This upper cover of a nano quadcopter should shine like metal; 100,000 a year. Sizes in mm, heights from the ground, positions from the middle, nose toward −y.

- Circuit board: top at 13, four 2.3 locating holes 15.4 out on the diagonals, with 1.2 screws rising through them to 16.2.
- Motors: 6 across, at (±16, ±16), tops at 19.7. Removing a propeller pulls one up with 35 N.
- Blade guards: 7.77 bore, pushed over each motor seat down to 17.7. A 0.2 barb near the foot and a 1.2 tooth under the top face inboard.
- Lower shell: an outboard clip loop, 4.7 from each motor axis, catches from 13.85 up.
- Video board: 16 square, pushed up to 17.1.
- Camera: 5 square housing to y −10.7, 4.5 lens to −14, centred at 13.
- Switch knob: 1.3 wide, slides 1.5 in the −x flank, up to 14.2.

Blades sweep above 21.8. No mould slides.

The cover needs thin, even walls and accurate seats from a straight-opening tool. I mould it in ABS with 0.9 mm walls and lacquer it.

Each motor sits in a 7.8 mm collar with a 6.04 mm bore. Three crush ribs, 5.9 mm between them, centre the can. A 0.9 mm lip stops it: 35 N over about 16 mm² of shear area is 2.2 MPa. A 1.4 mm gap in the lip takes the guard's tooth. The window for its barb opens into the hollow arm, so the core forms it. The collars are masked from the lacquer, because 20 µm a side would more than double the guard's 0.03 mm grip.

Spigots of 2.1 mm locate the board, and their pilot holes run to 17.2 mm, past the screw tips. Lugs reach 4.92 mm from the motor axes, which gives the clips 0.22 mm of hook. Eight stepped ribs stop and centre the video board, and two ribbed cheeks grip the camera. Where the blades pass over it, the dome lies below 20 mm.

The shine limits what stands on the skin. Over ribs as thick as the skin itself the lacquer would show sink marks, and a glossy face allows little over half, so ribs and cheeks are 0.5 mm thick at the root, 56% of the skin. The screw bosses can't be so thin: they are 2.7 mm across, 2.25 times the screw, to hold its thread and overlap the board's holes by 0.2 mm all round, and their walls reach 0.98 mm at the root. So a groove 0.5 mm wide and 0.3 mm deep runs round each boss on the inside of the skin, and the pilot hole ends about level with the groove's floor. The thickest spot at a root is skin + wall² / (4 × skin): 0.6 + 0.98² / 2.4 = 1.0 mm at a boss, close to the 0.9 + 0.5² / 3.6 = 0.97 mm at a rib. Without the groove it would be 1.17 mm. These sums take the skin as level: where it slopes down on both sides of a boss, the thickest spot grows to about 1.1 mm, so I look there first for a faint mark on the lacquered samples.

The model, in CadQuery:

```python
"""Canopy."""

import cadquery as cq
from math import cos, hypot, radians, sin, sqrt, tan

ROTOR_SPACING = 32
ARM = ROTOR_SPACING / sqrt(2)  # from the middle to each motor
ARM_ANGLES = (45, 135, 225, 315)
WALL = 0.9
BOARD_Z, BOARD_T = 12.2, 0.8
SEAM_Z = BOARD_Z + BOARD_T  # the canopy's rim and the lens axis
WAIST, FLANK_R = 10.9, 16.7  # four hollow flanks give the cross its outline
POD_R = 4.6
POD_ROOM_R = POD_R - WALL
DOME = ((0, 21.3), (3.5, 20.95), (7, 19.95), (11, 18.8), (15, 17.9), (19, 17.45), (ARM, 17.35))  # radius, height
FLANK_LEAN = 6
SCOOP_CENTRE, SCOOP_R, SCOOP_Z, SCOOP_HOLLOW = 29.5, 15.4, 23.7, 7.9  # the hollow band between wall and dome is part of a torus
CREASE_R = 0.4
SHOULDER_R, SHOULDER_Z = 4.35, 17.7
COLLAR_D, COLLAR_Z = 7.8, 20.6  # the guard's seat, a full wall round the motor
LIP_T, LIP_HOLE_D = 0.9, 4.4  # the motor's stop
SEAT_BORE_D, RIB_D, RIB_L = 6.04, 0.8, 2.6  # three crush ribs centre the motor
KEY_W = 1.4  # a gap in the lip clocks the guard
CATCH_H, CATCH_SPAN = 1, 28  # a window at the collar's foot takes the guard's barb
LUG_R, LUG_H, LUG_SPAN = 4.92, 0.6, 30  # the clip's loop hooks over it
PERCH_T, PERCH_OFFSET, PERCH_LEDGE, PERCH_DROP = 0.5, 6.2, 1, 1.3  # eight stepped ribs seat and centre the video board, thin enough to leave no sink marks
CHEEK_T, CHEEK_RIB_D, CHEEK_GRIP = 0.45, 0.5, 0.08  # two cheeks with crush ribs grip the camera head; their draft makes them 0.5 at the skin
BREATHER_D, BREATHER_RADIUS, BREATHER_ARM = 1.1, 8.3, 135  # the small hole on the rear right arm
KNOB_WINDOW_W, KNOB_WINDOW_H = 3.6, 1.6
VENT_W, VENT_H = 10.8, 2.1  # in the tail
NOSE_W, NOSE_H, NOSE_Y, NOSE_CORNER = 7.4, 7, 11.8, 0.5
SNOUT_D, SNOUT_Y, SNOUT_ROUND = 6.6, 13.3, 0.9
SCREW_RADIUS = 15.4
PILOT_D = 0.95
PILOT_Z = 17.2  # about level with the groove's floor
BOSS_D = 2.7
GROOVE_W, GROOVE_H = 0.5, 0.3  # round each screw boss, inside the skin, against sink marks
SPIGOT_D = 2.1
SPIGOT_L = 0.6
MOTOR_D = 6
MOTOR_Z = COLLAR_Z - LIP_T
RIB_GRIP = 0.1
LENS_D = 4.5
LENS_Y = 14
SENSOR_W, SENSOR_L, SENSOR_Y = 5, 2.2, 10.7
PLAY = 0.1
VIDEO_W = 16
VIDEO_T = 0.8
VIDEO_Z = 16.3
VIDEO_PLAY = 0.15


def slope(angle):
    return tan(radians(angle))


def around(body, radius, start=0, count=4):
    """Copies of a body in a ring about Z, each with its x pointing outward."""
    return cq.Workplane("XY").polarArray(radius, start, 360, count).eachpoint(lambda loc: body.val().moved(loc))


def at_arms(body, radius):
    """Four copies on the diagonals, each with its x pointing outward."""
    return around(body, radius, ARM_ANGLES[0])


def on_arm(angle, radius, z):
    """A point so far out along the arm at that angle."""
    return radius * cos(radians(angle)), radius * sin(radians(angle)), z


def turned(*corners, span=360):
    """A solid of revolution about Z through (r, z) or (r, z, corner radius); a sector is centred on +x."""
    profile = cq.Sketch().polygon([corner[:2] for corner in corners + corners[:1]])
    for r, z, radius in (corner for corner in corners if len(corner) == 3):
        profile.reset().vertices(cq.selectors.NearestToPointSelector((r, z, 0))).fillet(radius)
    body = cq.Workplane("XZ").placeSketch(profile).revolve(span, (0, 0, 0), (0, 1, 0))
    return body.rotate((0, 0, 0), (0, 0, 1), -span / 2) if span < 360 else body


def window(angle, width, height, rim_z):
    """What is cut from a shell's rim in the flank at that angle."""
    narrow = width / 2 - height * slope(4)
    outline = (
        cq.Sketch()
        .polygon([(-width / 2, rim_z), (width / 2, rim_z), (narrow, rim_z + height), (-narrow, rim_z + height), (-width / 2, rim_z)])
        .vertices(">Y")
        .fillet(0.4)
    )
    return (
        cq.Workplane("YZ", origin=(WAIST - 2, 0, 0))
        .placeSketch(outline)
        .extrude(4.5)
        .rotate((0, 0, 0), (0, 0, 1), angle)
    )


def nose():
    """The upper half of the camera's block and snout."""
    block = (
        cq.Workplane("XY", origin=(0, 1.5 - NOSE_Y, SEAM_Z))
        .rect(NOSE_W, 3)
        .extrude(NOSE_H / 2, taper=1)
        .faces(">Z")
        .edges("not >Y")
        .fillet(NOSE_CORNER)
    )
    snout = (
        turned((0, NOSE_Y - 0.8), (SNOUT_D / 2, NOSE_Y - 0.8), (SNOUT_D / 2, SNOUT_Y, SNOUT_ROUND), (0, SNOUT_Y), span=180)
        .rotate((0, 0, 0), (0, 0, 1), 90)
        .rotate((0, 0, 0), (1, 0, 0), 90)
        .translate((0, 0, SEAM_Z))
    )
    return block.union(snout)


def camera_room():
    head = (
        cq.Workplane("XZ", origin=(0, -SENSOR_Y - PLAY, SEAM_Z))
        .rect(SENSOR_W + 2 * PLAY, SENSOR_W + 2 * PLAY)
        .extrude(-3)
    )
    lens = (
        cq.Workplane("XZ", origin=(0, -SENSOR_Y, SEAM_Z))
        .circle(LENS_D / 2 + PLAY / 2)
        .extrude(LENS_Y - SENSOR_Y)
    )
    return head.union(lens)


def canopy_cross(inset=0.0):
    """The dome with its flanks and scoops, or what lies so far inside them."""
    base, top = SEAM_Z - bool(inset), DOME[0][1] + 1

    def flank(z):
        return FLANK_R + inset + (z - SEAM_Z) * slope(FLANK_LEAN)

    def is_crease(edge):
        middle = edge.positionAt(0.5)
        return middle.z > SEAM_Z + 2 and 5 < hypot(middle.x, middle.y) < ARM - 1 and edge.Length() > 8

    hollow = turned((0, base - 1), (flank(base - 1), base - 1), (flank(top), top), (0, top))
    scoop = cq.Workplane(obj=cq.Solid.makeTorus(SCOOP_R, SCOOP_HOLLOW + inset, cq.Vector(0, 0, SCOOP_Z), cq.Vector(0, 0, 1)))
    body = (
        cq.Workplane("XZ")
        .spline([(r, z - 1.06 * inset) for r, z in DOME], tangents=[(1, 0), (1, 0)])
        .lineTo(ARM, base)
        .lineTo(0, base)
        .close()
        .revolve(360, (0, 0, 0), (0, 1, 0))
        .cut(around(hollow, WAIST + FLANK_R))
        .cut(around(scoop, SCOOP_CENTRE))
    )
    if not inset:
        body = body.edges().filter(is_crease).fillet(CREASE_R)
    return body


def catch_window():
    """It opens into the hollow arm, so the core forms it."""
    foot, top, collar = SHOULDER_Z - 2, SHOULDER_Z + CATCH_H, COLLAR_D / 2
    return turned(
        (collar - 1.3, foot), (collar + 0.25, foot), (collar + 0.05, top), (collar - 1.3, top), span=CATCH_SPAN
    ).rotate((0, 0, 0), (0, 0, 1), 180)


def canopy_room():
    seat = SEAT_BORE_D / 2
    pod_room = turned(
        (0, BOARD_Z - 0.2), (POD_ROOM_R, BOARD_Z - 0.2), (POD_ROOM_R, SEAM_Z), (SHOULDER_R - WALL, SHOULDER_Z - 1.6),
        (seat, SHOULDER_Z - 0.8), (seat, MOTOR_Z), (0, MOTOR_Z),
    )
    return (
        canopy_cross(WALL)
        .union(at_arms(pod_room, ARM))
        .union(at_arms(catch_window(), ARM))
        .union(camera_room())
        .union(window(180, KNOB_WINDOW_W, KNOB_WINDOW_H, SEAM_Z))
        .union(window(90, VENT_W, VENT_H, SEAM_Z))
    )


def perch():
    """A rib over the video board's edge at +x: a ledge to press it against, and a fence with a lead-in."""
    ledge_z, fence = VIDEO_Z + VIDEO_T, VIDEO_W / 2 + VIDEO_PLAY
    inner, outer, foot, top = VIDEO_W / 2 - PERCH_LEDGE, fence + WALL, ledge_z - PERCH_DROP, DOME[0][1]
    return (
        cq.Workplane("XZ")
        .polyline([(inner, top), (inner, ledge_z), (fence, ledge_z), (fence, VIDEO_Z), (fence + 0.35, foot), (outer, foot), (outer + 0.1, top)])
        .close()
        .extrude(PERCH_T / 2, both=True)
    )


def cheeks():
    """The walls on both sides of the camera's housing, each with two crush ribs."""
    inner, length = SENSOR_W / 2 + PLAY, SENSOR_L + PLAY
    height = DOME[0][1] - SEAM_Z
    draft = 2 * height * slope(0.5)
    wall = (
        cq.Workplane("XY", origin=(0, SENSOR_L - SENSOR_Y - length / 2, SEAM_Z))
        .rect(CHEEK_T, length)
        .workplane(offset=height)
        .rect(CHEEK_T + draft, length + draft)
        .loft(ruled=True)
    )
    rib = turned(
        (0, 0), (CHEEK_RIB_D / 2 - 0.15, 0), (CHEEK_RIB_D / 2, 0.5), (CHEEK_RIB_D / 2, NOSE_H), (0, NOSE_H)
    ).translate((0, SENSOR_L / 2 - SENSOR_Y, SEAM_Z))
    ribs = (
        cq.Workplane("XY")
        .rarray(SENSOR_W - CHEEK_GRIP + CHEEK_RIB_D, SENSOR_L / 2, 2, 2)
        .eachpoint(lambda loc: rib.val().moved(loc))
    )
    across = inner + CHEEK_T / 2
    return wall.translate((across, 0, 0)).union(wall.translate((-across, 0, 0))).union(ribs)


pod = turned(
    (0, SEAM_Z), (POD_R, SEAM_Z), (POD_R - 0.1, SEAM_Z + 2.2, 8), (SHOULDER_R, SHOULDER_Z, 0.3), (COLLAR_D / 2, SHOULDER_Z),
    (COLLAR_D / 2, COLLAR_Z - 0.3), (COLLAR_D / 2 - 0.3, COLLAR_Z), (0, COLLAR_Z),
)
lug = turned(
    (POD_R - 0.4, SEAM_Z), (LUG_R, SEAM_Z), (LUG_R, SEAM_Z + LUG_H), (POD_R - 0.4, SEAM_Z + LUG_H), span=LUG_SPAN
)
canopy = (
    canopy_cross()
    .union(nose())
    .union(at_arms(pod, ARM))
    .union(at_arms(lug, ARM))
    .cut(canopy_room())
)

# a shallow pit in the skin, whose middle the screw boss fills: the groove remains
groove_r = BOSS_D / 2 + 0.1 + GROOVE_W
pit = turned((0, SHOULDER_Z - 2), (groove_r, SHOULDER_Z - 2), (groove_r - 0.05, SHOULDER_Z + 1), (0, SHOULDER_Z + 1))
canopy = canopy.cut(canopy_cross(WALL - GROOVE_H).intersect(at_arms(pit, SCREW_RADIUS)))

lip_hole = (
    cq.Workplane("XY", origin=(0, 0, MOTOR_Z))
    .circle(LIP_HOLE_D / 2)
    .extrude(LIP_T)
    .union(cq.Workplane("XY", origin=(-COLLAR_D / 2, 0, MOTOR_Z)).rect(COLLAR_D, KEY_W).extrude(LIP_T))
)
canopy = canopy.cut(at_arms(lip_hole, ARM))

motor_rib = turned(
    (0, MOTOR_Z - RIB_L), (RIB_D / 2 - RIB_L * slope(0.6), MOTOR_Z - RIB_L), (RIB_D / 2, MOTOR_Z), (0, MOTOR_Z)
)
motor_ribs = around(motor_rib, (MOTOR_D - RIB_GRIP + RIB_D) / 2, count=3).combine()
canopy = canopy.union(at_arms(motor_ribs, ARM))

boss = turned(
    (0, SEAM_Z - SPIGOT_L), (SPIGOT_D / 2 - 0.15, SEAM_Z - SPIGOT_L), (SPIGOT_D / 2, SEAM_Z - SPIGOT_L + 0.3), (SPIGOT_D / 2, SEAM_Z),
    (BOSS_D / 2, SEAM_Z), (BOSS_D / 2 + 0.1, SHOULDER_Z), (0, SHOULDER_Z),
)
fittings = (
    cheeks()
    .union(at_arms(boss, SCREW_RADIUS))
    .union(around(perch().translate((0, PERCH_OFFSET, 0)), 0))
    .union(around(perch().translate((0, -PERCH_OFFSET, 0)), 0))
)
canopy = canopy.union(canopy_cross(WALL / 2).intersect(fittings))

pilot = turned((0, BOARD_Z), (PILOT_D / 2 + 0.02, BOARD_Z), (PILOT_D / 2 - 0.025, PILOT_Z), (0, PILOT_Z))
breather = (
    cq.Workplane("XY", origin=on_arm(BREATHER_ARM, BREATHER_RADIUS, VIDEO_Z))
    .circle(BREATHER_D / 2)
    .extrude(DOME[0][1] - VIDEO_Z)
)
result = canopy.cut(at_arms(pilot, SCREW_RADIUS)).cut(breather)
```
